In a servo motor's encoder, a round circuit board has to stand 9 mm above the flat floor of an aluminium bracket, with its optical sensor true over a spinning glass disc. Heights are from that floor. A rim with a 32 mm bore, 2.1 mm high, surrounds the floor; above it a screening can leaves 33.7 mm. The disc, 22 mm across, runs from 5.7 to 6.7 on a hub whose 8.6 mm sleeve reaches down to the bearing and whose 16 mm flange starts at 4.9. A plate 21.4 mm across holds the bearing by three ears at 0, 120 and 240 degrees, which reach out to 28.6 mm across; their screws reach up to 3.25. Three M2 screws pass through the board into the bracket on a 27.2 mm circle at 60, 185 and 300 degrees. The board has two 1.5 mm locating holes, one slotted, on a 28.4 mm circle at 30 and 210 degrees. Grease from the bearing must not reach the disc. It gets nearly 100 °C warm. 100,000 a year.

The board's height and position both come from this piece, so I want them in one part with no machining. Zinc, die-cast, holds such sizes as cast.

It is a ring of 31.9 mm that drops into the 32 mm rim. Three pillars, 4.4 mm thick, rise to 9 mm, while the ring stops at 8.5, so the board rests on the pillars alone. They clear the disc's edge by about 0.45 mm. The screws run through them, so the clamping force goes straight down into the bracket.

Two cast dowels of 1.45 mm stand on the ring and enter the board by 1.3 mm.

A 1 mm baffle closes the ring from 3.5 to 4.5 mm high, above the bearing's screws and below the hub's flange. Its 10 mm hole leaves 0.7 mm round the sleeve, a narrow way for grease. The inner walls have about 2 degrees of draft from the baffle both ways.

Zinc creeps at this temperature, so the screws need spring washers.

CAD program (build123d, mm):

```python
"""Encoder base. A ring whose three pillars set the board's height over the disc, and whose two dowels set the sensor over its tracks; a baffle keeps bearing grease off the disc."""

import math
from build123d import *

UP = (Align.CENTER, Align.CENTER, Align.MIN)


def polar(radius, angle):
    return radius * math.cos(math.radians(angle)), radius * math.sin(math.radians(angle))


def lean(length, draft):
    return length * math.tan(math.radians(draft))


LEAD_IN = 0.3
RIM_H = 3.5  # the ring's outside is straight up to here; the rim itself ends at 2.1
BASE_D, BASE_BORES, BASE_H, BAFFLE_AT, BAFFLE_T, BAFFLE_BORE, BASE_DRAFT = 31.9, (29.2, 25), 9, 3.5, 1, 10, 2
PILLAR_D, PILLAR_CIRCLE, PILLAR_HOLE, PILLAR_PROUD = 4.4, 27.2, 2.3, 0.5
PILLARS_AT = [polar(PILLAR_CIRCLE / 2, a) for a in (60, 185, 300)]  # uneven, so that base and board fit one way round
DOWEL_D = 1.5
DOWEL_PLAY = 0.05
DOWEL_L = 1.8
DOWEL_CIRCLE = 28.4
DOWEL_ANGLE = 30
DOWELS_AT = [polar(DOWEL_CIRCLE / 2, DOWEL_ANGLE + a) for a in (0, 180)]


def half_section(*points):
    """A closed outline of (diameter, z) points, to be revolved about Z."""
    with BuildSketch(Plane.XZ) as section:
        with BuildLine():
            Polyline(*[(d / 2, z) for d, z in points], close=True)
        make_face()
    return section.sketch


with BuildPart() as base:
    baffle_top, top = BAFFLE_AT + BAFFLE_T, BASE_H - PILLAR_PROUD
    lower, upper = lean(BAFFLE_AT, BASE_DRAFT), lean(BASE_H - baffle_top, BASE_DRAFT)
    revolve(half_section((BASE_BORES[0], 0), (BASE_D - 2 * LEAD_IN, 0), (BASE_D, LEAD_IN), (BASE_D, RIM_H), (BASE_D - upper, top), (BASE_BORES[1] + 2 * upper, top),
                         (BASE_BORES[1], baffle_top), (BAFFLE_BORE, baffle_top), (BAFFLE_BORE, BAFFLE_AT), (BASE_BORES[0] - 2 * lower, BAFFLE_AT)), Axis.Z)
    fillet([edge for edge in base.edges().filter_by(GeomType.CIRCLE).filter_by_position(Axis.Z, BAFFLE_AT - 0.01, baffle_top + 0.01) if edge.radius > BAFFLE_BORE], BAFFLE_T / 2)
    with Locations(*PILLARS_AT):
        Cone(PILLAR_D / 2 - lower, PILLAR_D / 2, BAFFLE_AT, align=UP)
        with Locations((0, 0, BAFFLE_AT)):
            Cone(PILLAR_D / 2, PILLAR_D / 2 - upper, BASE_H - BAFFLE_AT, align=UP)
        Cone(PILLAR_HOLE / 2, PILLAR_HOLE / 2 + lean(BASE_H, BASE_DRAFT / 2), BASE_H, align=UP, mode=Mode.SUBTRACT)
    with Locations(*[(x, y, top) for x, y in DOWELS_AT]):
        Cylinder((DOWEL_D - DOWEL_PLAY) / 2, DOWEL_L, align=UP)
    chamfer(base.edges().group_by(Axis.Z)[-1], LEAD_IN)

result = base.part
```
